An operator's box for a bench machine: emergency stop, start and reset, all for 16 mm holes. 20 a year.

Datum: the box's middle on the worktop; y points away from the operator. The stop button has a 30 mm head and a 40 mm legend disc, and reaches 34 mm below the surface it is mounted on. The other two have 21 mm bezels and reach 28 mm. Start must be at the right and reset at the left, both beyond the stop.

A 3 mm steel floor plate closes the box from below and is fixed to the worktop. It is held by M3 screws at x ±26, y ±51. The cable enters from the operator's side, 20 mm above the worktop, through an M16 x 1.5 gland with 8 mm of thread. The box must stand a slap on the stop button. Signals are 24 V.

The stop button sets the height. With the top face at 48 mm, its terminals end 14 mm above the worktop and 11 mm above the floor plate, which leaves room for the wires.

For 20 a year I mill the box from an acetal block, hollowed from below. It needs no mould and no paint. The hollow is 62 x 92 mm in a body of 68 x 112, so sides and top are 3 mm thick, thin enough for the buttons' nuts.

The two ends are 10 mm thick. They hold the gland's thread and also the four M3 threads for the floor, so there are no separate bosses in the hollow.

The stop sits on the centre line at y = -8, start and reset at x ±14, y = 30. That keeps 7.5 mm between the legend disc and the line of the other bezels.

The part in CadQuery (millimetres):

```python
"""Button box."""

import cadquery as cq

BOTH = (-1, 1)
PITCH = {3: 0.5, 4: 0.7, 5: 0.8, 6: 1, 8: 1.25, 12: 1.75, 16: 1.5, 20: 1.5}
TAP_DRILL = {3: 2.5, 4: 3.3, 5: 4.2, 6: 5, 8: 6.8, 12: 10.2, 16: 14.5, 20: 18.5}
BOX_W = 68
BOX_L = 112
BOX_H = 48
BOX_WALL = 3
BOX_FLOOR = 3
BOX_SCREWS, BOX_END = [(a * 26, b * 51) for a in BOTH for b in BOTH], 10
STOP_BUTTON, START_BUTTON, BOX_GLAND = (0, -8, BOX_H), (14, 30, BOX_H), (0, -BOX_L / 2, 20)
RESET_BUTTON = (-14, 30, BOX_H)


def block(w, l, z0, z1, r):
    """A rectangle, with corners of radius r, extruded from z0 to z1."""
    return cq.Workplane("XY", origin=(0, 0, z0)).rect(w, l).extrude(z1 - z0).edges("|Z").fillet(r)


def tapped(points, z, m, depth):
    """Blind threads, drilled three pitches deeper."""
    places = cq.Workplane("XY", origin=(0, 0, z)).pushPoints(points)
    thread = places.circle(m / 2).extrude(depth)
    drill = (
        cq.Workplane("XY", origin=(0, 0, z))
        .pushPoints(points)
        .circle(TAP_DRILL[m] / 2)
        .extrude(depth + 3 * PITCH[m])
    )
    return thread.union(drill)


buttons = (
    cq.Workplane("XY")
    .pushPoints([STOP_BUTTON, START_BUTTON, RESET_BUTTON])
    .circle(16.2 / 2)
    .extrude(-BOX_WALL)
)
gland = cq.Workplane("XZ", origin=BOX_GLAND).circle(16 / 2).extrude(-BOX_END)

result = (
    block(BOX_W, BOX_L, BOX_FLOOR, BOX_H, 4)
    .cut(block(BOX_W - 2 * BOX_WALL, BOX_L - 2 * BOX_END, 0, BOX_H - BOX_WALL, 8))
    .cut(buttons)
    .cut(gland)
    .cut(tapped(BOX_SCREWS, BOX_FLOOR, 3, 11))
)
```
